At the outer end of each sliding outrigger, a tube 40 mm wide and 80 high, this part joins the tube to a screw jack. With the tube's axis as datum, the jack's hexagonal nut, 24 mm across flats and 48 long, stands upright against the part's outer face, centred on the axis. The jack brings up to 2.5 kN, upward. A switch with an M8 thread is screwed in from inside the tube, on the axis, and feels the jack's screw through the nut. When the jack is wound up, the 24 mm hexagon on its foot turns close in front of this part and has to be stopped at least 20 mm below the nut. We need 160 a year, for indoor use.

A flat plate can close the tube, carry the nut and hold the switch. It is laser-cut from 8 mm S235, which welds well to both neighbours, and is tapped M8 through its centre. Its thickness gives the switch one diameter of thread.

At 50 × 100 mm it stands 5 mm past the tube at the sides and 10 mm above and below, which is room for a fillet weld all round. The height also makes the stop. The lower edge is 50 mm under the axis and the nut ends at 24, so the foot's hexagon catches the plate 26 mm below the nut. The jack's force acts only 12 mm in front of the plate, so it bends the joint very little. The corners are rounded to 4 mm.

The model, in CadQuery:

```python
"""Leg end plate."""

import cadquery as cq

LEG_W = 50
END_PLATE_H, END_PLATE_T = 100, 8
JACK_SWITCH_M = 8

plate = (
    cq.Workplane("XY")
    .rect(LEG_W, END_PLATE_H)
    .extrude(END_PLATE_T)
    .edges("|Z")
    .fillet(4)
    .faces(">Z")
    .workplane(origin=(0, 0, END_PLATE_T))
    .hole(JACK_SWITCH_M)
)

result = plate
```
